Job: drive a small gripper from a blind 12 mm bore, hard anodised, at 3 to 8 bar in both directions. Take x from the bore's floor, where the piston lands at the end of each closing stroke. The stroke is 11 mm.

A 1.2 mm air hole enters the bore's side at x 1.4 and must feed the piston when it is home. The bore starts to widen at x 15.7. The seal, a standard O-ring, must touch neither the hole nor the wider part.

The piston carries a bonded ring magnet, 11 x 6 x 1.5 mm, which is brittle. A loose washer lies in front of it, its rear face at x 7.0 with the piston home. Through the washer comes the rod's end: a ground pilot of 3.09 mm, 1 mm long, then M3, reaching 4.7 mm in all. No air may leak along the thread. 1,000 a year, greased.

The seal has to stay between two places on the bore wall, and that fixes the groove. It runs from x 2.3 to 4.2: clear of the air hole at home, and ending at 15.2 after the stroke, before the bore widens. At 9.45 mm diameter it stretches a 9 x 1.5 ring by 5 %, which thins the cord to about 1.47 mm and leaves a squeeze of 13 %.

A 9.4 mm boss, 1.3 mm high, lands on the floor. The space round it stays open to the air hole, so opening air has a face to push on at once.

Brass is the soft partner to the anodised bore, and the piston is turned to 11.92 mm. The magnet sits on a 5.9 mm spigot 1.6 mm long. That is 0.1 mm more than the magnet, so the washer clamps on brass. The thread is blind, which closes the leak path, and a 3.1 mm pilot bore centres the rod. The thread's 2.5 mm core hole must end flat, as drawn, 0.8 mm from the end face: an ordinary drill's point would leave only 0.05 mm there. Two 1.5 mm holes in the end face take a pin spanner.

The model, in OpenSCAD:

```openscad
// Piston. Its z is the brief's x with the piston home: z = 0 is the boss's face that lands on the bore's floor.

$fn = 96;

eps = 0.01;

EDGE = 0.2;  // edge break
LEAD = 0.3;  // lead-in of seats and bores
CORE = 2.5;  // tap drill
BORE = 12;
PISTON = BORE - 0.08;  // its bare brass lands are the soft side of the pair
PISTON_BOSS = 9.4;
PISTON_BOSS_HEIGHT = 1.3;
PISTON_LENGTH = 5.4;
PISTON_GROOVE = [9.45, 2.3, 1.9];  // diameter, start, width
SPANNER_HOLE = 1.5;
SPANNER_SPAN = 6.2;
SPANNER_DEPTH = 1.5;
MAGNET_IN = 6;
MAGNET_THICKNESS = 1.5;
SPIGOT = MAGNET_IN - 0.1;
SPIGOT_LENGTH = MAGNET_THICKNESS + 0.1;  // the washer bears on the spigot and spares the magnet
ROD_THREAD = 3;
PILOT = 3.1;
PILOT_DEPTH = 1.2;
PISTON_THREAD = [ROD_THREAD, 5.45, 6.2];  // blind, so that no air passes along the thread


// Holes go down from z = 0.
module plain_hole(diameter, depth, lead = EDGE) {
    translate([0, 0, -depth])
        cylinder(h = depth + eps, d = diameter);
    if (lead > 0)
        translate([0, 0, -lead])
            cylinder(h = lead + eps, r1 = diameter / 2, r2 = diameter / 2 + lead + eps);
}

module tapped_hole(size, depth, drilled, lead = EDGE) {
    plain_hole(size, depth, lead);
    plain_hole(CORE, drilled, 0);
}

// Cuts a ring about z.
module ring_groove(outer, inner, start, width) {
    translate([0, 0, start])
        difference() {
            cylinder(h = width, d = outer);
            translate([0, 0, -eps])
                cylinder(h = width + 2 * eps, d = inner);
        }
}

module blank() {
    top = PISTON_LENGTH + SPIGOT_LENGTH;
    rotate_extrude()
        polygon([
            [0, 0],
            [PISTON_BOSS / 2, 0],
            [PISTON_BOSS / 2, PISTON_BOSS_HEIGHT],
            [PISTON / 2 - EDGE, PISTON_BOSS_HEIGHT],
            [PISTON / 2, PISTON_BOSS_HEIGHT + EDGE],
            [PISTON / 2, PISTON_LENGTH - EDGE],
            [PISTON / 2 - EDGE, PISTON_LENGTH],
            [SPIGOT / 2, PISTON_LENGTH],
            [SPIGOT / 2, top - LEAD],
            [SPIGOT / 2 - LEAD, top],
            [0, top]
        ]);
}

module piston() {
    difference() {
        blank();
        ring_groove(BORE + 1, PISTON_GROOVE[0], PISTON_GROOVE[1], PISTON_GROOVE[2]);
        translate([0, 0, PISTON_LENGTH + SPIGOT_LENGTH]) {
            tapped_hole(PISTON_THREAD[0], PISTON_THREAD[1], PISTON_THREAD[2], 0);
            plain_hole(PILOT, PILOT_DEPTH);
        }
        for (s = [-1, 1])
            translate([s * SPANNER_SPAN / 2, 0, 0])
                rotate([180, 0, 0])
                    plain_hole(SPANNER_HOLE, SPANNER_DEPTH, 0);  // for a pin spanner
    }
}

piston();
```
